Each pole of our 240 V disconnect switch is closed by a blade that bridges two pairs of spring jaws, one behind the other. Design that blade; with three poles we use 9,000 a year. It carries 27 A.

An insulating crossbar, moulded and 10 mm thick, holds the blade's tail and moves it 16.5 mm toward the jaws. Take the bar's underside, with the switch off, as zero. The jaws then stand from 37.5 to 45.5, and the open gap to each pair must be at least 9.5. A crank works under the bar, so no copper may show there.

The jaws touch the blade 7.25 mm either side of its middle. Unspread, they leave 1.9 mm between them, and each leaf should be bent about 0.3 aside. On its way the blade passes steel arc plates with a slot 5.6 wide.

The blade is a conductor that must slide into sprung jaws. I blank it from copper ETP strip, 2.5 mm thick: (2.5 - 1.9) / 2 = 0.3 mm of spread for each leaf. That leaves 1.55 mm to each side of the arc plates' slot.

Its length follows from the gap and the stroke. The nose stands at 28 mm when open, 9.5 short of the jaws. Closed, it stands at 44.5, so 7 mm reach into the jaws. The tail starts at 2 mm, inside the bar, and is covered toward the crank.

A square nose would hit the jaws' edges, as it is wider than their opening. So it is ground from both sides to a wedge 0.5 mm wide.

A notch divides the front into two prongs, one for each pair of jaws. Each has 8.75 × 2.5 ≈ 22 mm², or 1.2 A/mm² at 27 A. Two 3 mm holes near the tail let the bar's plastic flow through and lock the blade.

The part in build123d (millimetres):

```python
"""Moving contact. A forked knife that joins the two pairs of jaws of a pole. The crossbar keys into its two holes, and covers its tail toward the crank.
Y runs toward the jaws; the bar's underside, with the switch off, is at Y = 20.5."""

from math import radians, tan
from build123d import *

BLADE_T = 2.5
BLADE_Z = (13, 37.5)
JAW_Y = (58, 66)
SWITCH_GAP = 9.5
BLADE_Y, BLADE_BEVEL, BLADE_WEDGE = (22.5, JAW_Y[0] - SWITCH_GAP), 1, 15
CUT = Mode.SUBTRACT


def span(half, middle=0):
    return middle - half, middle + half


def rise(sketch, z, draft=0, mode=Mode.ADD):
    """Extrudes a sketch from z[0] to z[1], up or down, narrowing by the draft."""
    solid = extrude(sketch, abs(z[1] - z[0]), dir=(0, 0, 1), taper=draft, mode=Mode.PRIVATE).solids()
    add([Pos(Z=z[0]) * (s if z[1] > z[0] else s.mirror(Plane.XY)) for s in solid], mode=mode)


def both_legs(leg):
    """The points of a symmetrical outline, from those of its right half."""
    return [(-p[0], *p[1:]) for p in leg[::-1]] + leg


(tail, nose), middle, half = BLADE_Y, sum(BLADE_Z) / 2, BLADE_T / 2
with BuildPart() as part:
    with BuildSketch() as plan:
        Polygon(*both_legs([(half, tail), (half, nose - BLADE_BEVEL / tan(radians(BLADE_WEDGE))), (half - BLADE_BEVEL, nose)]), align=None)
    rise(plan.sketch, BLADE_Z)
    with BuildSketch(Plane.YZ):
        with Locations((nose, middle)):
            SlotOverall(18, 7)
        with Locations(*[(tail + 4.5, z) for z in span(5.5, middle)]):
            Circle(1.5)
    extrude(amount=BLADE_T, both=True, mode=CUT)

result = part.part
```
